This body guides the jaws and linkage of a greased, air-driven robot gripper; 400 a year are needed. From the centre of its underside (x along the jaws, z up), two sliders, each 80 long and 12 wide, lie side by side with tops at z = 18.5. Each has an outer groove 4 deep from z = 3.5 to 11, moves 4 mm either way and tilts with 16 N m. Two cranks, 3.8 thick, stand at y = -4 and 4 on 6 x 32 mm pins at x = -22.75 and 22.75, z = 23, loaded with 450 N each. A 10 mm rod comes down between them; its 4 x 11.8 mm cross pin must go in from the back at z = 19.1, and a 4 mm plug, 12.1 long under a 6 mm head, then closes that hole. The top, at z = 30, takes a 20 mm pilot 2.5 deep, and a cylinder 58.5 x 40 held by M4 screws at x = ±16.5, y = ±15. A 3 x 6 mm dowel at x = 26.25, y = -13, half in each piece, locates the cylinder.

The guide decides this piece. A 70 mm length stays fully covered by the 80 mm sliders at both ends of travel. Each wall of the 24 x 18.7 mm channel carries a rib 3.5 mm deep, so 16 N m of tilt gives 16,000 / (3.5 x 70² / 6) = 5.6 MPa at the ends. That suits 6061-T6, milled from bar and hard anodised. One cutter makes the whole guide in one set-up, which keeps both ribs in line.

Above the channel, a 4 mm slot guides each crank, and a room of 14 x 12 mm between them takes the rod. The pivot holes are reamed from the front through one side wall and into the other, so each pin is held on both sides of its crank. They end on a shoulder 2.5 mm from the back. A 4.1 mm hole behind it lets the pin be pushed out, and an M3 set screw from the top locks it.

CAD program (build123d, mm):

```python
"""Guide head."""

from math import radians, tan
from build123d import *

PITCH = {2.5: 0.45, 3: 0.5, 4: 0.7, 5: 0.8, 8: 1.25}
DRILL_POINT = 140
DRILL_PAST_TAP = 2  # pitches of core hole under each blind thread
DRILL_PAST_REAM = 0.6
EDGE = 0.3
QUENCH_R = 0.5  # inside corners of hardened pieces
LEAD_IN = 0.5
PRESS = 0.02  # interference of pressed dowels, in reamed holes
PIN_PLAY = 0.02  # pivot pins and drive pin are a push fit
THICK = 40
HEAD_L, HEAD_H, HEAD_CORNER = 70, 30, 2.2
CONE_D = 68.5  # the shoulders fall at 45 degrees from this circle
PIVOT_X, PIVOT_Z, PIVOT_D = 22.75, 23, 6
PIVOT_FLOOR_Y = 17.5
PIVOT_PILOT, PIVOT_PILOT_L = 5.85, 0.5  # the end of the drilled hole
LOCK = 3
LOCK_Y = 14.5
SIDE_THREAD, SIDE_THREAD_X, SIDE_THREAD_Z, SIDE_SINK = 5, (-7, 11), 23.5, 5.8  # a pair for side mounting, set off the centre
SIDE_THREAD_DEPTH = 8
POCKET_L, ROD_ROOM_L, POCKET_R = 57.6, 14, 1.6  # a slot guides each crank, and the rod stands between them
TONGS_X, TONGS_L, TONGS_W, TONGS_DEPTH = 14, 11, 4, 7  # room for the tongs that hold a crank while its pin goes in
PLUG_HOLE, PLUG_Z, PLUG_SEAT_D = 4.1, 19.1, 10  # the drive pin goes in by this hole in the back
PLUG_D = 4
PLUG_L = 12.1
PLUG_GAP = 0.1
DRIFT_D = PLUG_HOLE  # behind each pivot pin, to push it out
PILOT_D, PILOT_H, PILOT_GAP = 20, 2.5, 0.2  # centres the flange
CLOCK_AT, CLOCK_L = (26.25, -13), 6  # dowel between head and cylinder
SLIDER_W = 12
SLIDER_H = 19
SLIDER_DROP = 0.5
GROOVE_Z, GROOVE_H, GROOVE_DEPTH = 3.5, 7.5, 4
RIB_PLAY = 0.06
GUIDE_GAP = 0.2  # over the sliders, where nothing bears
RIB_DEPTH = GROOVE_DEPTH - QUENCH_R
SLIDER_TOP = SLIDER_H - SLIDER_DROP
CHANNEL_H = SLIDER_TOP + GUIDE_GAP
DOWEL_D = 3
DOWEL_PILOT = 2.8
BOLT = 4
BOLT_X = 16.5
BOLT_Y = 15
BOLT_DEPTH = 10.2
CRANK_T = 3.8
CRANK_PLAY = 0.1
TONGUE_T = 4
CRANK_Y = TONGUE_T / 2 + CRANK_PLAY  # a crank's inner face
POCKET_Y = CRANK_Y + CRANK_T + CRANK_PLAY
CRANK_SLOT = CRANK_T + 2 * CRANK_PLAY
MID_CRANK = CRANK_Y + CRANK_T / 2
PLUG_SEAT_Y = POCKET_Y + PLUG_GAP + PLUG_L
CORNERS = ((1, 1), (-1, 1), (-1, -1), (1, -1))
BOLTS_AT = [(i * BOLT_X, j * BOLT_Y) for i, j in CORNERS]
PIVOTS_AT = [(-PIVOT_X, PIVOT_Z), (PIVOT_X, PIVOT_Z)]
LOCKS = [*[(x, z, PIVOT_D) for x, z in PIVOTS_AT], (0, PLUG_Z, PLUG_D)]  # x, z and diameter of each pin that a set screw holds
TONGS_AT = [(-TONGS_X, -MID_CRANK), (TONGS_X, MID_CRANK)]
ON_FLOOR = (Align.CENTER, Align.CENTER, Align.MIN)


def point_of(d):
    """Length of a drill's point."""
    return d / 2 / tan(radians(DRILL_POINT / 2))


def turned(outline):
    """A solid about z from (radius, z) corners."""
    with BuildPart() as solid:
        with BuildSketch(Plane.XZ):
            with BuildLine():
                Polyline(*outline, close=True)
            make_face()
        revolve(axis=Axis.Z)
    return solid.part


def tapped_hole(d, depth, sink=None, flat=False):
    """A countersunk blind thread, down from z = 0, with its core hole."""
    sink, core, drilled = sink or d + 2 * EDGE, d - PITCH[d], depth + DRILL_PAST_TAP * PITCH[d]
    return turned([(0, 0), (sink / 2, 0), (d / 2, (d - sink) / 2), (d / 2, -depth), (core / 2, -depth), (core / 2, -drilled),
                   (0, -drilled - (0 if flat else point_of(core)))])


def dowel_hole(d, depth):
    """A chamfered, reamed blind hole, down from z = 0, with the end of its pilot hole."""
    pilot, drilled = DOWEL_PILOT, depth + DRILL_PAST_REAM
    return turned([(0, 0), (d / 2 + EDGE, 0), (d / 2, -EDGE), (d / 2, -depth), (pilot / 2, -depth), (pilot / 2, -drilled),
                   (0, -drilled - point_of(pilot))])


def seat_hole(d, depth):
    """A chamfered seat with a flat floor, down from z = 0."""
    return turned([(0, 0), (d / 2 + EDGE, 0), (d / 2, -EDGE), (d / 2, -depth), (0, -depth)])


def housing_plan(length, corner):
    with BuildSketch() as plan:
        Rectangle(length, THICK)
        chamfer(plan.vertices(), corner)
    return plan.sketch


def pocket_plan():
    """The head's pocket from above: the rod's room, and a slot to each side for a crank."""
    half = [(-POCKET_L / 2, -POCKET_Y), (ROD_ROOM_L / 2, -POCKET_Y), (ROD_ROOM_L / 2, POCKET_Y - CRANK_SLOT), (POCKET_L / 2, POCKET_Y - CRANK_SLOT)]
    with BuildSketch() as plan:
        Polygon(*half, *[(-x, -y) for x, y in half], align=None)
        fillet(plan.vertices(), POCKET_R)
    return plan.sketch


with BuildPart() as head:
    extrude(housing_plan(HEAD_L, HEAD_CORNER), HEAD_H)
    add(turned([(0, 0), (CONE_D / 2 + HEAD_H, 0), (CONE_D / 2, HEAD_H), (0, HEAD_H)]), mode=Mode.INTERSECT)
    # Channel, with a guide rib on each wall
    with BuildSketch(Plane.YZ):
        Rectangle(2 * SLIDER_W, CHANNEL_H, align=(Align.CENTER, Align.MIN))
        with Locations((SLIDER_W, GROOVE_Z + GROOVE_H / 2), (-SLIDER_W, GROOVE_Z + GROOVE_H / 2)):
            Rectangle(2 * RIB_DEPTH, GROOVE_H - RIB_PLAY, mode=Mode.SUBTRACT)
    extrude(amount=HEAD_L, both=True, mode=Mode.SUBTRACT)
    # Crank pocket
    extrude(Plane.XY.offset(CHANNEL_H) * pocket_plan(), HEAD_H, dir=(0, 0, 1), mode=Mode.SUBTRACT)
    with BuildSketch(Plane.XY.offset(HEAD_H)), Locations(*TONGS_AT):
        SlotOverall(TONGS_L, TONGS_W, rotation=90)
    extrude(amount=-TONGS_DEPTH, mode=Mode.SUBTRACT)
    with Locations((0, 0, HEAD_H)):
        add(seat_hole(PILOT_D, PILOT_H + PILOT_GAP), mode=Mode.SUBTRACT)
    with Locations(*[(x, y, HEAD_H) for x, y in BOLTS_AT]):
        add(tapped_hole(BOLT, BOLT_DEPTH), mode=Mode.SUBTRACT)
    with Locations((*CLOCK_AT, HEAD_H)):
        add(dowel_hole(DOWEL_D - PRESS, CLOCK_L / 2), mode=Mode.SUBTRACT)
    # Pivot holes, reamed in line from the front, and the two mounting threads between them
    seat, floor = (PIVOT_D + PIN_PLAY) / 2, -THICK / 2 - PIVOT_FLOOR_Y
    with Locations(Plane.XZ.offset(THICK / 2)):
        with Locations(*PIVOTS_AT):
            add(turned([(0, 0), (seat + EDGE, 0), (seat, -EDGE), (seat, floor + PIVOT_PILOT_L), (PIVOT_PILOT / 2, floor + PIVOT_PILOT_L),
                        (PIVOT_PILOT / 2, floor), (DRIFT_D / 2, floor), (DRIFT_D / 2, -THICK), (0, -THICK)]), mode=Mode.SUBTRACT)
        with Locations(*[(x, SIDE_THREAD_Z) for x in SIDE_THREAD_X]):
            add(tapped_hole(SIDE_THREAD, SIDE_THREAD_DEPTH, SIDE_SINK), mode=Mode.SUBTRACT)
    # Hole for the drive pin with the plug's seat, and the threads of the set screws
    with Locations(Plane((0, PLUG_SEAT_Y, PLUG_Z), z_dir=(0, 1, 0))):
        CounterSinkHole(PLUG_HOLE / 2, PLUG_HOLE / 2 + LEAD_IN, PLUG_SEAT_Y, 90)
        Cylinder(PLUG_SEAT_D / 2, THICK, align=ON_FLOOR, mode=Mode.SUBTRACT)
    for x, z, _ in LOCKS:
        with Locations((x, LOCK_Y, HEAD_H)):
            CounterSinkHole(LOCK / 2, LOCK / 2 + EDGE, HEAD_H - z, 90)

result = head.part
```
